This piece closes the mouth of a small disposable filter column by thumb, seals it, and stays attached when open.

- Datum: the column's axis and its flat rim face; depths run down from that face.
- Mouth: 9.9 mm at the rim, 9.4 at 0.5 deep, a lip of 9.2 at 1.85, a seat of 9.3 from 2.0, a step at 2.9.
- Flange around the mouth: 12.3 mm across.
- Tether: the column's half ends in the rim plane, 3.6 mm wide, from 10.15 to 10.5 mm off the axis. The fold runs along its outer edge and turns 180°.
- Room: 2.8 mm above the rim, 12 mm from the axis.
- Force: at most 20 N to open, 30 N to shut.
- Contact with water, salt buffers and ethanol at 4 to 40 °C.
- Quantity: 5 million a year.

A tether that folds through 180° and a seal that yields to a thumb both suit polypropylene. I injection mould the cap open, in the same shot as the column. Plug and mouth then face the same way and need no slides.

The plug is 2.6 mm long and stops 0.3 mm short of the step, so the plate lands on the rim first. Its bead is 9.4 mm across and widest at 2.2 mm, just under the lip: 0.2 mm tight while passing, 0.1 mm at rest. The shank is only 0.44 to 0.50 mm thick, so it gives. The plug is hollow, and its inner pin draws back first to let the bead strip from the tool.

The plate is 12.6 mm across and 1.5 mm thick. A tab opposite the strap reaches 9.8 mm from the axis, 3.65 mm past the flange, for a thumb. The strap is 0.9 mm thick and thins to 0.30 mm at the fold, with a 0.2 mm inside radius. I estimate 11 to 17 N to open and 25 N to shut, still to be tested.

The part in build123d (millimetres):

```python
"""Cap. Its origin is the middle of the face that lands on the rim."""

from math import cos, radians, sin, tan
from build123d import *

DRAFT = 1  # degrees, on short walls
EDGE_R = 0.2
FLANGE_T = 1.5
MOUTH_D = 9.3
CAP_D, CAP_T = 12.6, FLANGE_T
TAB_REACH, TAB_ANGLE, TAB_R = 9.8, 25, 1.5
PLUG_D, PLUG_L, PLUG_BORE = 9.15, 2.6, 8.3  # a thin wall, so that the bead yields to a thumb
BEAD_D, BEAD_H = MOUTH_D + 0.1, 0.8  # at the plug's end; it seals in the mouth, under the lip
BEAD_DEPTH = PLUG_L - BEAD_H / 2
STRAP_W, STRAP_T = 3.6, 0.9
STRAP_ROOT, BOW_START, NOTCH_START, FOLD = 5.2, 6.6, 9.1, 10.5
WEB_T, WEB_R, FOLD_R = 0.35, 0.4, 0.2  # living hinge, its blends and the radius inside its fold


def lean(height):
    """What a wall of this height loses to draft."""
    return height * tan(radians(DRAFT))


def strap_leg():
    """The cap's half of the strap, from its root to the fold's plane z = 0."""
    face, eye = CAP_T - STRAP_T, FOLD - WEB_T - FOLD_R
    nose, crest = (FOLD - WEB_T / 2, WEB_T), (NOTCH_START, 0)
    with BuildPart() as leg:
        with BuildSketch(Plane.XZ) as outline:
            with BuildLine():
                Polyline((BOW_START, face), (STRAP_ROOT, face), (STRAP_ROOT, CAP_T), (BOW_START, CAP_T))
                TangentArc((BOW_START, CAP_T), nose, tangent=(1, 0))
                Polyline(nose, (FOLD, WEB_T), (FOLD, 0), (eye + FOLD_R, 0))
                CenterArc((eye, 0), FOLD_R, 0, 90)
                Line((eye, FOLD_R), crest)
                TangentArc((BOW_START, face), crest, tangent=(1, 0))
            make_face()
            for corner in (nose, crest):
                fillet(outline.vertices().sort_by_distance(corner)[0], WEB_R)
        extrude(amount=STRAP_W / 2, both=True)
    return leg.part


r, a = CAP_D / 2, radians(TAB_ANGLE)
flank_x, flank_y = -r * sin(a), r * cos(a)
tab_y = flank_y - (TAB_REACH + flank_x) * tan(a)
with BuildPart() as cap:
    with BuildSketch() as plate:
        with BuildLine():
            ThreePointArc((flank_x, -flank_y), (r, 0), (flank_x, flank_y))
            Polyline((flank_x, flank_y), (-TAB_REACH, tab_y), (-TAB_REACH, -tab_y), (flank_x, -flank_y))
        make_face()
        fillet(plate.vertices().group_by(Axis.X)[0], TAB_R)
    extrude(amount=CAP_T, taper=DRAFT)
    fillet(cap.edges().group_by(Axis.Z)[-1], EDGE_R)

    # Hollow plug with its sealing bead
    above, below = (PLUG_D / 2, BEAD_H - PLUG_L), (PLUG_D / 2, -PLUG_L)
    with BuildSketch(Plane.XZ):
        with BuildLine():
            Polyline(below, (PLUG_BORE / 2, -PLUG_L), (PLUG_BORE / 2 - lean(PLUG_L), 0),
                     (PLUG_D / 2 + lean(PLUG_L - BEAD_H), 0), above)
            ThreePointArc(above, (BEAD_D / 2, -BEAD_DEPTH), below)
        make_face()
    revolve(axis=Axis.Z)
    underside = cap.faces().filter_by(Plane.XY).filter_by_position(Axis.Z, 0, 0)
    fillet([edge for edge in underside.edges() if edge.is_closed], EDGE_R)

    add(strap_leg())

result = cap.part
```
